At the tail of a small ducted drone, this part holds two SMA bulkheads (1/4 inch thread, 8 mm hexagon), two receiver aerials and a plain whip, the last three up to 3.5 mm across. Its datum is the centre of a crosswise hexagon standoff, 3.5 mm across flats and 19.2 mm long, with two corners pointing fore and aft.

Screws clamp a 1.6 mm tab to each end of the standoff, at x = ±9.6. Each tab has an upright slot, 2.2 by 5.6 mm, centred 2.9 mm behind the datum and 7.2 mm above it. A plate lies 16 mm above the datum. Up to 12.4 mm behind the datum the part must stay between the tabs and under that plate; further back it is free. The antennas pull with 0.8 N, crashes bend them, and the mount must not swing. Yearly need: 2,000.

Bent antennas should spring back, so the part is moulded in TPU, drawn fore and aft with a slide on each side. The core leaves forward through the hood's open face. Behind 2.2 mm heels that ended 4 mm behind that face, the hood's hollow would widen into pockets, up to 1.9 mm wide, that trap the core. So the heels run 7 mm back (ARM_HEEL_Y = -7), into the hood's rear wall, and fill the pockets. The core has about 1° of draft, which thickens the arms toward the heel. Behind the barrel the mould's rear half draws against that taper, by less than 0.2 mm a side, which the soft arms allow. The cuts for the SMA hexagons, about 1 mm deep in the hood's side walls, would trap the core too, so they run on forward through the open face. They leave about 0.9 mm of wall there.

Two arms, 2.2 mm thick at the nose and 2.7 mm at the heel, lie against the tabs, joined by a barrel round the standoff. The barrel's hexagon hole is 3.4 mm across flats and grips the bar. A key on each arm, 2.1 by 5.5 mm, stands in the tab's slot and stops the mount swinging. With 0.8 N at a socket, about 30 mm from the standoff, the two keys 7.8 mm from it share about 3 N. The antennas' weight lies further out, so their sway is to be tested.

Behind the tabs the arms widen into a hollow hood. Its two socket faces splay 28° in plan and slope forward toward the top, so the antennas point up and apart. Each has a 6.5 mm hole and, behind a 1.6 mm panel, a seat for the bulkhead's hexagon. The wall there is only 1.7 mm thick and the seat's cut runs out to the front, so the seat can't hold the hexagon against a spanner: grip the hexagon through the hood's open front while the nut is tightened, before the mount is fitted. The axes converge inward, so long straight connector bodies would meet.

Ears at the sides hold the receiver aerials in 3.8 mm holes; the ridge has two more.

The part in CadQuery (millimetres):

```python
"""Antenna mount. x to the right, y forward, z up, from the middle of the lower edge of the hood's open face.

The brief's datum, the standoff's centre, lies at y = 12.9, z = -11.5.
"""

import cadquery as cq
from math import cos, radians, sin, tan

BOTTOM_T = 3
BAY_H = 27
BAY_TOP = BOTTOM_T + BAY_H
M2_CLEAR = 2.2
STANDOFF_AF = 3.5
TAB_X = 9.6
PIVOT_Y = 63.1
TAIL_Z = 14  # height of the standoff's centre above the underside of the drone's frame
KEY_Y, KEY_Z, KEY_L = 66, 21.2, 5.6  # the upper slot in each tab
GRIP = 0.1  # the barrel's hole is this much smaller than the standoff, across flats
ON_CORNER = 30  # turns a hexagon to stand on a corner
HOOD_Y, HOOD_Z = -76, 25.5
SPLAY = 28  # of the two socket faces, in plan
BELT, CROWN = (13.2, 14, 7.8), (7, 5.6, 16.4)  # half width, length and height of the hood
HOOD_WALL, ROOF_T, CHIN_L = 2.5, 1.8, 9
CORE_LEAN = tan(radians(1))  # draft of the mould's core, which leaves forward through the hood's open face
SMA_D, SMA_X, SMA_Z = 6.5, 6.4, 12.1  # sockets for 1/4-36 SMA bulkheads
SMA_PANEL, SMA_SEAT_AF = 1.6, 8.2  # the flat seat inside, for the bulkhead's 8 mm hexagon
WHIP_D, WHIP_Z, WHIP_TILT, LEAD_Z = 3.8, 15.4, 40, 3.6
EAR_X, EAR_T, EAR_KNEE, EAR_L, EAR_CHAMFER = 14, 2.6, 12.4, 23, 2
EAR_ROOT, EAR_HOLE_D, EAR_HOLE_L = (7, 6), 3.8, 18.2
# The arms lie against the tail tabs and under the top plate. ARM_T is at the nose; the heels end in the hood's rear wall, so that no pocket traps the core
ARM_T, ARM_HEEL_Y, ARM_NOSE_Y, ARM_NOSE_H = 2.2, -7, 21, 4
BARREL_R, BARREL_TANGENTS = 3.3, (220, 340)  # joins the arms round the cross standoff
BARREL_AF = STANDOFF_AF - GRIP
KEY_W, KEY_H, KEY_CHAMFER = 2.1, 2, 0.3  # a key on each arm stands in the upper slot of its tab, so that the mount cannot swing
CROSS_L = 2 * TAB_X  # the standoff between the tail tabs


def polar(centre, r, angle):
    return centre[0] + r * cos(radians(angle)), centre[1] + r * sin(radians(angle))


def both_sides(half):
    """The corners of a right half, followed by their mirror images."""
    return [*half, *((-c[0], *c[1:]) for c in reversed(half) if c[0])]


def across_corners(across_flats):
    """The width of a hexagon over its corners."""
    return across_flats / cos(radians(30))


def hood_plan(half, length, z, splay=SPLAY, lean=0):
    """A level section of the antenna hood: open face in front, a ridge behind. Its sides lean outward toward the front."""
    side_y = half * tan(radians(splay)) - length
    corners = both_sides([(0, -length, z), (half, side_y, z), (half - side_y * lean, 0, z)])
    return cq.Wire.makePolygon([cq.Vector(*c) for c in corners], close=True)


BARREL = (-PIVOT_Y - HOOD_Y, TAIL_Z - HOOD_Z)
FACE_SLOPE = (BELT[1] - CROWN[1]) / (CROWN[2] - BELT[2])
SIDE_SLOPE = (BELT[0] - CROWN[0]) / (CROWN[2] - BELT[2])


def on_face(x, z):
    """A point on one of the hood's two socket faces."""
    return cq.Vector(x, abs(x) * tan(radians(SPLAY)) - BELT[1] + (z - BELT[2]) * FACE_SLOPE, z)


def socket_plane():
    """The outer face at the right socket, with x toward the side wall."""
    facing = cq.Vector(tan(radians(SPLAY)), -1, FACE_SLOPE).normalized()
    side = cq.Vector(1, 0, SIDE_SLOPE)
    return cq.Plane(origin=on_face(SMA_X, SMA_Z), xDir=side - facing * side.dot(facing), normal=facing)


def hood_room(wall, roof):
    """The room in the hood, inside walls and a roof of these thicknesses. Sides and roof have the core's draft."""
    ceiling = cq.Plane(origin=(0, 0, CROWN[2] - roof), xDir=(1, 0, 0), normal=(0, -CORE_LEAN, 1))
    top = hood_plan(CROWN[0] + roof * SIDE_SLOPE - wall, CROWN[1] + roof * FACE_SLOPE - wall, 0, SPLAY, CORE_LEAN)
    return cq.Solid.makeLoft([
        hood_plan(TAB_X - ARM_T + HOOD_WALL - wall, EAR_ROOT[1] + HOOD_WALL - wall, 0, SPLAY / 4, CORE_LEAN),
        hood_plan(BELT[0] - wall, BELT[1] - wall, BELT[2], SPLAY, CORE_LEAN),
        top.moved(ceiling.location),
    ], True)


arm_top = BAY_TOP - HOOD_Z

# hood, with its chin cut back
hood = (
    cq.Workplane("XY")
    .add(hood_plan(*BELT[:2], 0))
    .toPending()
    .extrude(BELT[2])
    .union(cq.Workplane(obj=cq.Solid.makeLoft([hood_plan(*BELT), hood_plan(*CROWN)], True)))
)
chin = (
    cq.Workplane("YZ")
    .polyline([(-CHIN_L, 0), (-BELT[1], BELT[2]), (-BELT[1], 0)])
    .close()
    .extrude(BELT[0], both=True)
)
hood = hood.cut(chin)

# right ear
outer = EAR_X + EAR_T
ear = (
    cq.Workplane("XY")
    .polyline([
        (BELT[0], -EAR_ROOT[1]), (outer, -EAR_KNEE), (outer, -EAR_L),
        (EAR_X, -EAR_L), (EAR_X, -EAR_KNEE - EAR_T / 2), (EAR_ROOT[0], -EAR_ROOT[1]),
    ])
    .close()
    .extrude(BELT[2])
    .edges("|X")
    .edges("<Y")
    .chamfer(EAR_CHAMFER)
)
ear_hole = (
    cq.Workplane("YZ", origin=(EAR_X, -EAR_HOLE_L, BELT[2] / 2))
    .circle(EAR_HOLE_D / 2)
    .extrude(EAR_T)
)
mount = hood.union(ear.cut(ear_hole)).cut(cq.Workplane(obj=hood_room(HOOD_WALL, ROOF_T)))

# right arm, drafted inside, with its key, and the barrel for the cross standoff
arm_plan = (
    cq.Workplane("XY")
    .polyline([
        (TAB_X, ARM_HEEL_Y), (TAB_X, ARM_NOSE_Y), (TAB_X - ARM_T, ARM_NOSE_Y),
        (TAB_X - ARM_T - (ARM_NOSE_Y - ARM_HEEL_Y) * CORE_LEAN, ARM_HEEL_Y),
    ])
    .close()
    .extrude(BAY_H, both=True)
)
arm = (
    cq.Workplane("YZ", origin=(TAB_X, 0, 0))
    .polyline([
        (ARM_HEEL_Y, 0), *(polar(BARREL, BARREL_R, angle) for angle in BARREL_TANGENTS),
        (ARM_NOSE_Y, arm_top - ARM_NOSE_H), (ARM_NOSE_Y, arm_top), (0, arm_top),
        (ARM_HEEL_Y, arm_top - ARM_HEEL_Y * CORE_LEAN),
    ])
    .close()
    .extrude(-2 * ARM_T)
    .intersect(arm_plan)
)
key = (
    cq.Workplane("YZ", origin=(TAB_X, -KEY_Y - HOOD_Y, KEY_Z - HOOD_Z))
    .slot2D(KEY_L - M2_CLEAR + KEY_W, KEY_W, 90)
    .extrude(KEY_H)
    .faces(">X")
    .edges()
    .chamfer(KEY_CHAMFER)
)
barrel = cq.Workplane("YZ", origin=(0, *BARREL)).circle(BARREL_R).extrude(CROSS_L / 2, both=True)
barrel_hole = (
    cq.Workplane("YZ", origin=(0, *BARREL))
    .polygon(6, across_corners(BARREL_AF))
    .extrude(TAB_X)
)
mount = mount.union(arm).union(key).union(barrel).cut(barrel_hole)

# right socket and its seat, cut forward through the open face to free the core, then the left half
socket = cq.Workplane(socket_plane()).circle(SMA_D / 2).extrude(HOOD_WALL, both=True)
seat_outline = (
    cq.Workplane(socket_plane())
    .transformed(rotate=(0, 0, ON_CORNER), offset=(0, 0, -SMA_PANEL))
    .polygon(6, across_corners(SMA_SEAT_AF))
    .val()
)
seat = cq.Solid.extrudeLinear(seat_outline, [], cq.Vector(2 * CORE_LEAN, 1, CORE_LEAN) * BELT[1])
right_half = cq.Workplane("YZ").rect(4 * EAR_L, 4 * EAR_L).extrude(2 * EAR_X)
mount = (
    mount.cut(socket)
    .cut(cq.Workplane(obj=seat))
    .intersect(right_half)
    .mirror("YZ", union=True)
)

# the holes on the ridge
whip_plane = cq.Plane(
    origin=on_face(0, WHIP_Z),
    xDir=(1, 0, 0),
    normal=(0, -sin(radians(WHIP_TILT)), cos(radians(WHIP_TILT))),
)
whip_hole = cq.Workplane(whip_plane).circle(WHIP_D / 2).extrude(1.5 * HOOD_WALL, both=True)
lead_hole = (
    cq.Workplane("XZ", origin=(0, -CHIN_L, LEAD_Z))
    .circle(WHIP_D / 2)
    .extrude(1.5 * HOOD_WALL, both=True)
)

result = mount.cut(whip_hole).cut(lead_hole)
```
